Seven steel plates split the arc above each contact of a 480 V switch. This part is the wall that holds their left ends; 4,800 a year.

Take x from the pole's middle, y from the switch's middle and z from the cabinet's back. The wall stands on an insulating floor at z 81, with its middle plane at x -31. The floor has a groove there, 3.4 wide and 3 deep, from y 261.8 to 348.2, and an M4 thread at x -38.2, y 320. A partition rises at x -43.

The plates are 1.5 thick, with their undersides at z 108 and every 11 mm above. Each has two tabs 8 wide, at y 302 and 338, which pass through the wall and are spread outside it. A flat lid is glued on top, its underside at z 193.7. The chute must come off from the front with a screwdriver. Expect hot gas and brief pressure at every break.

BMC stands up to arcs and moulds the wall in one piece. The tool parts in the wall's middle plane and opens sideways, so every feature has to lie along that direction.

The wall is 3 thick, from y 252 to 358. Fourteen slots of 8.2 × 1.7 go straight through it for the tabs. A tongue 2.7 deep sits in the floor's groove and locates the bottom edge, and the top edge thickens to 5.5 to give the glue more area.

One M4 screw holds it, through a foot 4 high on the outer side. The foot reaches x -42.5, just inside the partition. Its screw slot is open at the outer end and widens from 4.4 to 4.7, so it draws from the mould without a slide. The screw and the tongue together keep the wall upright while the plates tie it to the opposite one.

The model, in FreeCAD:

```python
"""Left chute cheek. A tongue places it in the floor's groove, and a screw holds down the forked foot on its outer side.
The solid's x runs from the cheek's own middle plane, which lies at x -31 from the pole's middle; y and z are those of the brief.
CHEEK_X and the x of CHUTE_SCREW are distances from the pole's middle."""

import math

import FreeCAD as App
import Part
from FreeCAD import Vector

RAIL_Z = 197
DRAFT = 0.5
BLOCK_TOP = 81
CHEEK_GROOVE = (262, 348, 3)  # the tongue's ends, each 0.2 inside the groove's; the groove's depth
CHUTE_FROM = 252
CHUTE_TO = 358
CHEEK_T = 3
CHUTE_TOP = RAIL_Z - 0.3
CHEEK_X, CHEEK_HEAD = 29.5, (5.5, 4)
CHUTE_SCREW, CHEEK_FOOT = (38.2, 320), (10, 16, 4)  # x, y; reach, length, height
PLATE_T = 1.5
PLATE_TABS = (302, 338)
PLATE_TAB = 8
PLATE_Z = [108 + 11 * k for k in range(7)]


def polygon(points):
    """A closed wire through the points."""
    return Part.makePolygon(points + points[:1])


def foot_section(x, inset):
    """The foot's rectangle at x, drawn in by inset on all sides."""
    y, z = CHUTE_SCREW[1], BLOCK_TOP + high / 2
    dy, dz = long / 2 - inset, (high + 0.1) / 2 - inset
    return polygon([Vector(x, y - dy, z - dz), Vector(x, y + dy, z - dz),
                    Vector(x, y + dy, z + dz), Vector(x, y - dy, z + dz)])


hand = -1

(start, end, deep), (reach, long, high) = CHEEK_GROOVE, CHEEK_FOOT
top, screw = CHUTE_TOP - CHEEK_T, CHUTE_SCREW[0] - CHEEK_X - CHEEK_T / 2

# Cheek with its tongue
profile = [(CHUTE_FROM, top), (CHUTE_FROM, BLOCK_TOP), (start, BLOCK_TOP), (start, BLOCK_TOP - deep + 0.3),
           (end, BLOCK_TOP - deep + 0.3), (end, BLOCK_TOP), (CHUTE_TO, BLOCK_TOP), (CHUTE_TO, top)]
web = Part.Face(polygon([Vector(-CHEEK_T / 2, y, z) for y, z in profile])).extrude(Vector(CHEEK_T, 0, 0))

# Head along the top
head = Part.makeBox(CHEEK_HEAD[0], CHUTE_TO - CHUTE_FROM, CHEEK_HEAD[1],
                    Vector(-CHEEK_HEAD[0] / 2, CHUTE_FROM, top - CHEEK_HEAD[1]))

# Drafted foot
foot_length = CHEEK_T / 2 + reach
foot = Part.makeLoft([foot_section(0, 0),
                      foot_section(hand * foot_length, foot_length * math.tan(math.radians(DRAFT)))], True, True)

cheek = web.fuse([head, foot]).removeSplitter()

# Fork for the screw, rounded at its inner corners
fork = [(screw + reach, -2.5), (screw - 2.4, -2.2), (screw - 2.4, 2.2), (screw + reach, 2.5)]
slot = Part.Face(polygon([Vector(hand * x, CHUTE_SCREW[1] + y, BLOCK_TOP) for x, y in fork])).extrude(Vector(0, 0, high))
corners = [e for e in slot.Edges if e.BoundBox.ZLength > high / 2 and abs(e.CenterOfMass.x) < screw]
slot = slot.makeFillet(2, corners)

# Slots for the plates' tabs
tabs = [Part.makeBox(2 * CHEEK_T, PLATE_TAB + 0.2, PLATE_T + 0.2,
                     Vector(-CHEEK_T, y - PLATE_TAB / 2 - 0.1, z - 0.1))
        for y in PLATE_TABS for z in PLATE_Z]

result = cheek.cut([slot] + tabs).removeSplitter()
Part.show(result)
```
